This part closes the underside of a 2.3 kg robot vacuum, carries its front caster and supports its battery; 60,000 are needed a year. From the body's centre (y rearward, z up from the floor), it fills an opening up to 148 mm wide from y -99 to -40, 109 mm between the wheel wells and 140 mm behind them to y 22, with outer corners to y 30, flush at z 12, and meets chassis bosses for 2.9 mm screws at (±68, -47) and (±44.7, 11.8), z 16. The caster swivels on a 4 mm stem at (0, -74), sweeps 45 mm across at z 12, reaches z 16, and may bear the whole 23 N; the stem's head ends at z 25.8, the 97 mm wide battery rests at z 28.5, the fan blows down at y -14 to 6, and brush cover tabs at x ±30 to 42 rest on the rear edge at y 22, z 13.8. Ahead of y -56 the chassis's underside lies at z 19.4 on both sides of the 99 mm wide battery bay. Two kinds of hollow run on from the chassis into the cover's front: those round the side brushes at (±86, -81.5), 42 mm across at z 12, and those of the charging pads at (±31.6, -99), which reach y -77 at z 12 and slope to a roof at z 15 that ends at y -81.

The caster's load decides the structure. A 9 mm long socket guides the stem, and two upright beams beside it carry the force to the chassis. Over the caster's recess each beam is 9.3 mm high and about 1.7 mm thick. With 23 N in the middle of a 103 mm span, the bending stress is 592/(2 x 1.7 x 9.3²/6) = 12 MPa, which ABS bears. The beams reach z 26.8, above the stem's head, and so keep it from the cells. Two separate ribs support the battery.

Injection moulding forms the 2.6 mm skin, recess, beams and ribs in one piece. Ribs and beams are drafted, and inside corners are rounded. The beams stand 6.5 mm from the stem's axis, so that the mould's steel is at least 1.4 mm thick in the 4.5 mm deep slots between socket and beams. At 5.5 mm it would be only 0.4 to 0.6 mm thick, too thin to last. A rebated opening takes an exhaust grille under the fan. Fins 6 mm deep beside the wheels keep cords and brush tufts away from them. The rear edge has thinned ledges at z 13.6, which leave the brush cover's tabs 0.2 mm of play.

CAD program (build123d, mm):

```python
"""Bottom cover."""

import math
from functools import cache
from build123d import *

RADIUS, HEIGHT = 125, 92
NOSE_R, SHOULDER_R, FLANK_R = 170, 30, 300
SKIN, WALL, THIN = 2.6, 2, 1.6
GAP = 0.3  # between mouldings
COVE, RIB_COVE = 1, 0.5  # inside corners of mouldings: between walls, and at the roots of ribs and lips
BELLY_Z, TAIL_Z, RIM_Z = 12, 15, 22
SEAM_Y = 21.5
DECK_Z, FRONT_DECK_Z = 16, 19.4  # underside of the chassis behind the bottom cover
BIG_CLEAR = 3.2
COVER = [(72, -92, 4), (72, -54, 0), (73.5, -52.5, 0), (73.5, -40, 3), (54.2, -40, 0), (54.2, 14.8, 0), (69.5, 14.8, 0), (69.5, 30, 0),
         (66.8, 30, 0), (66.8, 26.5, 0), (52.7, 26.5, 0), (52.7, 22, 0)]
COVER_SCREWS, COVER_SINK = [(68, -47), (44.7, 11.8)], 2.4
PAD_Z = 15
PAD_RECESS = [(19, -116, 0), (53, -110, 0), (42, -81, 7), (23, -81, 6)]
SWITCH_Z = 19.3
SWITCH_RECESS = [(-101, -22, 0), (-101, 13, 0), (-112, 13, 2), (-122, 4, 0), (-122, -10, 0), (-110, -22, 2)]
LABEL = [(26, -70.5, 2), (48.5, -70.5, 2), (48.5, -23, 0), (44, -18.5, 0), (26, -18.5, 1)]
GRILLE = [(24.3, -45.2, 2.5), (24.3, -13.3, 2), (33.8, -13.3, 2.5), (33.8, 3.3, 2.5), (24.3, 3.3, 2), (24.3, 14.3, 2.5)]
EXHAUST_X, EXHAUST_Y = 23, (-40, 10.5)
CASTER_Y = -74
CASTER_RECESS_D = 44.5
CASTER_BEVEL = 1.5
CASTER_ROOF_Z = 17.5
CASTER_SOCKET_Z = (15, 24)
STEM_D = 4
CASTER_RIB_Y = 6.5  # leaves the mould 1.4 of steel between socket and beam
CASTER_RIB_Z = 26.8
SIDE_AT = (86, -81.5)
SIDE_ROOF_Z = 18.5
BAY_X = 49.5
PACK_Z = 28.5
PACK_PAD_X = 36.8
SHELL_Z = 21


def pair(*points):
    """Each point and its mirror image across the middle."""
    return [(side * x, y) for x, y in points for side in (1, -1)]


def flipped(points, side=-1):
    return [(side * x, *rest) for x, *rest in points]


def whole(half):
    """A symmetric outline from its +x half."""
    return [*half, *flipped(half)[::-1]]


def lean(height, draft=1):
    return height * math.tan(math.radians(draft))


def poly(points, grow=0):
    """A face through corners (x, y) or (x, y, radius), grown all round."""
    if sum(a[0] * b[1] - a[1] * b[0] for a, b in zip(points, [*points[1:], points[0]])) < 0:
        points = points[::-1]
    corners, runs = [Vector(p[0], p[1]) for p in points], []
    for k, corner in enumerate(corners):
        come, go = (corner - corners[k - 1]).normalized(), (corners[(k + 1) % len(corners)] - corner).normalized()
        turn = math.atan2(come.cross(go).Z, come.dot(go))
        out = Vector(come.Y + go.Y, -come.X - go.X).normalized()
        corner = corner + out * (grow / math.cos(turn / 2))
        r = points[k][2] if len(points[k]) > 2 else 0
        r = r and max(r + (grow if turn > 0 else -grow), 0.2)
        back, bulge = r * abs(math.tan(turn / 2)), math.copysign(r / math.cos(turn / 2) - r, turn)
        runs.append((corner - come * back, corner - out * bulge, corner + go * back) if r else (corner,))
    edges = []
    for run, following in zip(runs, [*runs[1:], runs[0]]):
        edges += [Edge.make_three_point_arc(*run)] if len(run) > 1 else []
        edges += [Edge.make_line(run[-1], following[0])] if (run[-1] - following[0]).length > 1e-6 else []
    return Face(Wire(edges))


def rect(x0, x1, y0, y1, r=0, grow=0):
    return poly([(x0, y0, r), (x1, y0, r), (x1, y1, r), (x0, y1, r)], grow)


def rects(x0, x1, y0, y1, r=0):
    """A rectangle on each side of the middle."""
    return [rect(x0, x1, y0, y1, r), rect(-x1, -x0, y0, y1, r)]


def centred(width, length, at=(0, 0), r=0, turn=0):
    return Pos(*at) * Rot(0, 0, turn) * rect(-width / 2, width / 2, -length / 2, length / 2, r)


def circle(d, at=(0, 0)):
    return Pos(*at) * Face(Wire.make_circle(d / 2))


def arcs(points):
    """A face bounded by arcs: each starts at an even point of the list and passes through the next."""
    return Face(Wire([Edge.make_three_point_arc(*[points[(k + j) % len(points)] for j in range(3)]) for k in range(0, len(points), 2)]))


def pad(faces, z0, z1, draft=0, on=Plane.XY, mode=Mode.ADD):
    """Extrudes faces from z0 to z1 above the plane, narrowing by the draft."""
    faces = faces if isinstance(faces, list) else [faces]
    extrude([on.offset(z0) * face for face in faces], amount=abs(z1 - z0), dir=on.z_dir * (1 if z1 > z0 else -1), taper=draft, mode=mode)


def pocket(faces, z0, z1, draft=0, on=Plane.XY):
    pad(faces, z0, z1, draft, on, Mode.SUBTRACT)


def boss(points, d, z0, z1, draft=0, on=Plane.XY, mode=Mode.ADD):
    """Round posts from z0 to z1, of diameter d at z1 and wider at z0 by the draft."""
    height, root = abs(z1 - z0), d / 2 + lean(abs(z1 - z0), draft)
    with Locations(*[on.location * Location((x, y, z0), (0 if z1 > z0 else 180, 0, 0)) for x, y in points]):
        if draft:
            Cone(root, d / 2, height, align=(Align.CENTER, Align.CENTER, Align.MIN), mode=mode)
        else:
            Cylinder(root, height, align=(Align.CENTER, Align.CENTER, Align.MIN), mode=mode)


def bore(points, d, z0, z1, draft=0, on=Plane.XY):
    boss(points, d, z0, z1, draft, on, Mode.SUBTRACT)


def turned(profile, at=(0, 0), mode=Mode.ADD):
    """Revolves a profile of (radius, z) about the upright through a point."""
    revolve(Pos(*at) * (Plane.XZ * poly(profile)), Axis((*at, 0), (0, 0, 1)), mode=mode)


def seat(d, mouth, floor, at=(0, 0)):
    """A bore with a lead-in at its mouth."""
    step = math.copysign(0.3, floor - mouth)
    turned([(0, mouth), (d / 2 + 0.3, mouth), (d / 2, mouth + step), (d / 2, floor), (0, floor)], at, Mode.SUBTRACT)


def layers(*steps, mode=Mode.ADD):
    """Lofts straight from face to face; each step is (face, z)."""
    loft([Pos(0, 0, z) * face for face, z in steps], ruled=True, mode=mode)


def level(builder, *heights):
    """The edges that lie flat at these heights."""
    return [edge for edge in builder.edges() if any(all(abs((edge @ t).Z - z) < 1e-4 for t in (0, 0.4, 1)) for z in heights)]


def cove(builder, radius, edges):
    """Rounds those of the edges that are inside corners."""
    faces, corners = {}, []
    for face in builder.faces():
        for edge in face.edges():
            faces.setdefault(edge, []).append(face)
    for edge in edges:
        a, b = (faces[edge][k].normal_at(edge @ 0.5) for k in (0, -1))
        if a.get_angle(b) > 35 and builder.part.is_inside(edge @ 0.5 + (a - b) * 0.02):
            corners.append(edge)
    fillet(corners, radius)


ALONG_X = Plane.YZ  # sketch in y and z


def outline(inset=0):
    """The body's plan: a round back, two flanks, two shoulders and the nose."""
    nose, flank = Vector(0, NOSE_R - RADIUS), Vector(RADIUS - FLANK_R, 0)
    a, b, apart = NOSE_R - SHOULDER_R, FLANK_R - SHOULDER_R, (nose - flank).length
    swing = math.degrees(math.acos((b * b + apart**2 - a * a) / (2 * b * apart)))
    shoulder = flank + (nose - flank).normalized().rotate(Axis.Z, -swing) * b
    front, side = (shoulder - nose).normalized(), (shoulder - flank).normalized()
    half = [shoulder + front * (SHOULDER_R - inset), shoulder + (front + side).normalized() * (SHOULDER_R - inset), shoulder + side * (SHOULDER_R - inset),
            flank + (side + Vector(1, 0)).normalized() * (FLANK_R - inset), Vector(RADIUS - inset, 0)]
    half = [(p.X, p.Y) for p in half]
    return arcs([*half, (0, RADIUS - inset), *flipped(half)[::-1], (0, inset - RADIUS)])


@cache
def dish(rear, depth, top):
    """The front or rear half of the underside, or the surface that lies so deep inside it."""
    rings = [(11, TAIL_Z), (4, 18.5), (2.3, SHELL_Z)] if rear else [(22, BELLY_Z), (4.5, 20.3)]
    shifts = [(0.5, 1), (0.65, 0.85), (0.95, 0.5)] if rear else [(0.5, 1), (1, 0.85)]
    rings = [(inset + depth * inward, z + depth * up) for (inset, z), (inward, up) in zip(rings, shifts)]
    with BuildPart() as half:
        layers(*[(outline(inset), z) for inset, z in rings], (outline(rings[-1][0]), top))
    return half.part


@cache
def underside(depth, top):
    """The body's lower skin with its ramp and its recesses for pads, side brushes and switch, as a solid up to top."""
    far, seam = RADIUS + 5, SEAM_Y - depth
    with BuildPart() as rear:
        add(dish(True, depth, top + 2))
        pad(rect(-far, far, SEAM_Y + depth, far), 0, HEIGHT, mode=Mode.INTERSECT)
    with BuildPart() as skin:
        add(dish(False, depth, top))
        pad(poly(whole([(far, -far), (far, seam), (112 - depth / 2, seam), (96 - depth / 2, seam + 16)])), 0, HEIGHT, mode=Mode.INTERSECT)
        add(rear.part)
        if depth:
            with BuildPart() as between:
                add(dish(False, depth + 0.1, top - 0.5))
                add(dish(True, depth + 0.1, top - 0.5), mode=Mode.INTERSECT)
                pad(rect(-far, far, seam - 1, SEAM_Y + depth + 1), 0, HEIGHT, mode=Mode.INTERSECT)
            add(between.part)
        for side in (1, -1):
            recess = flipped(PAD_RECESS, side)
            layers((poly(recess, 5 + depth * 0.4), BELLY_Z - 1 + depth), (poly(recess, depth * 0.4), PAD_Z + depth), mode=Mode.SUBTRACT)
            turned([(0, 11), (22.8 + depth * 2.1, 11), (12 + depth * 0.75, 17 + depth * 0.8), (11.5 + depth * 0.85, SIDE_ROOF_Z + depth), (0, SIDE_ROOF_Z + depth)],
                   (side * SIDE_AT[0], SIDE_AT[1]), Mode.SUBTRACT)
        layers((poly(SWITCH_RECESS, 2 + depth), BELLY_Z - 1), (poly(SWITCH_RECESS, depth), SWITCH_Z + depth), mode=Mode.SUBTRACT)
    return skin.part


@cache
def lower_skin():
    with BuildPart() as skin:
        add(underside(0, RIM_Z))
        add(underside(SKIN, RIM_Z + 4), mode=Mode.SUBTRACT)
    return skin.part


def cover_plan(grow=0):
    return (poly(whole(COVER), grow) + circle(CASTER_RECESS_D + 5 + 2 * grow, (0, CASTER_Y))).face()


top, dome, recess, (socket_low, socket_top) = BELLY_Z + SKIN, CASTER_ROOF_Z + WALL, CASTER_RECESS_D / 2, CASTER_SOCKET_Z
with BuildPart() as cover:
    pad(cover_plan(4), top - 1, top)
    turned([(0, top - 1), (recess + 2.2, top - 1), (recess + 0.9, dome, WALL), (0, dome)], (0, CASTER_Y))  # over the caster
    cove(cover, COVE, level(cover, top))
    # two beams take the caster's load to the chassis, and stand higher than its stem to keep that from the cells
    for y in (CASTER_Y - CASTER_RIB_Y, CASTER_Y + CASTER_RIB_Y):
        pad(centred(2 * BAY_X - 2, 1.9, (0, y)), BELLY_Z + 0.5, CASTER_RIB_Z, 0.6)
        pad(centred(2 * BAY_X + 8, 1.9, (0, y)), BELLY_Z + 0.5, FRONT_DECK_Z - 0.1, 0.6)
    pad(rects(PACK_PAD_X - 1, PACK_PAD_X + 0.8, CASTER_Y, -30), top, PACK_Z, 0.6)  # ribs that carry the battery
    cove(cover, RIB_COVE, level(cover, top, dome))
    add(underside(1, HEIGHT - 4), mode=Mode.INTERSECT)
    add(lower_skin())
    pad(cover_plan(), 0, HEIGHT, mode=Mode.INTERSECT)
    # caster recess and socket
    turned([(0, top - 1), (recess + 2.2, top - 1), (recess + 0.9, dome, WALL), (4.2, dome), (4.1, socket_top), (0, socket_top)], (0, CASTER_Y))
    turned([(0, BELLY_Z), (recess + CASTER_BEVEL, BELLY_Z), (recess - 0.8, BELLY_Z + 3.2), (recess - 1.1, CASTER_ROOF_Z, COVE), (4.2, CASTER_ROOF_Z), (4.1, socket_low), (0, socket_low)],
           (0, CASTER_Y), Mode.SUBTRACT)
    seat(STEM_D + 0.2, socket_top, BELLY_Z, (0, CASTER_Y))
    cove(cover, COVE, [edge for edge in level(cover, PAD_Z) if abs((edge @ 0.5).X) > PAD_RECESS[0][0]])
    # grille seat
    pad(poly(whole(GRILLE), 1.8), top, BELLY_Z + 2 * THIN)
    pocket([poly(whole(GRILLE), GAP), centred(9, 2.4, (0, 14.8))], BELLY_Z, BELLY_Z + THIN)
    pocket(rect(-EXHAUST_X, EXHAUST_X, *EXHAUST_Y, 1), BELLY_Z, DECK_Z)
    # fins that keep cords and tufts from the wheels
    for side in (1, -1):
        layers((rect(side * 49.8, side * 52.8, -38, 11), BELLY_Z), (rect(side * 50.6, side * 52, -34, 6), BELLY_Z - 6))
        cove(cover, RIB_COVE, cover.edges(Select.LAST))
        layers((centred(2.8, 15, (side * 61.6, -50), 0, side * 35), BELLY_Z), (centred(1.4, 13, (side * 61.6, -50), 0, side * 35), BELLY_Z - 3))
        (x0, y, _), (x1, *_) = COVER[5:7]
        pocket(poly([(y, BELLY_Z), (y + 4.4, BELLY_Z), (y, BELLY_Z + 1.4)]), side * x0, side * x1, on=ALONG_X)  # ramp at the rear edge of the wheel well's inner part
    pocket([poly(flipped(LABEL, side)) for side in (1, -1)], BELLY_Z, BELLY_Z + 0.3)
    pocket(rects(27.3, 33.3, -22.1, -20.5), BELLY_Z, top)
    pocket(rects(29.5, 42.5, 19.8, 23), top, BELLY_Z + THIN)  # ledges for the brush cover's tabs
    bore([(0, 19)], 2.6, BELLY_Z, BELLY_Z + 0.4)
    boss(pair(*COVER_SCREWS), 10, top, DECK_Z)
    bore(pair(*COVER_SCREWS), 7.2, BELLY_Z, BELLY_Z + COVER_SINK)
    bore(pair(*COVER_SCREWS), BIG_CLEAR, BELLY_Z, DECK_Z)

result = cover.part
```
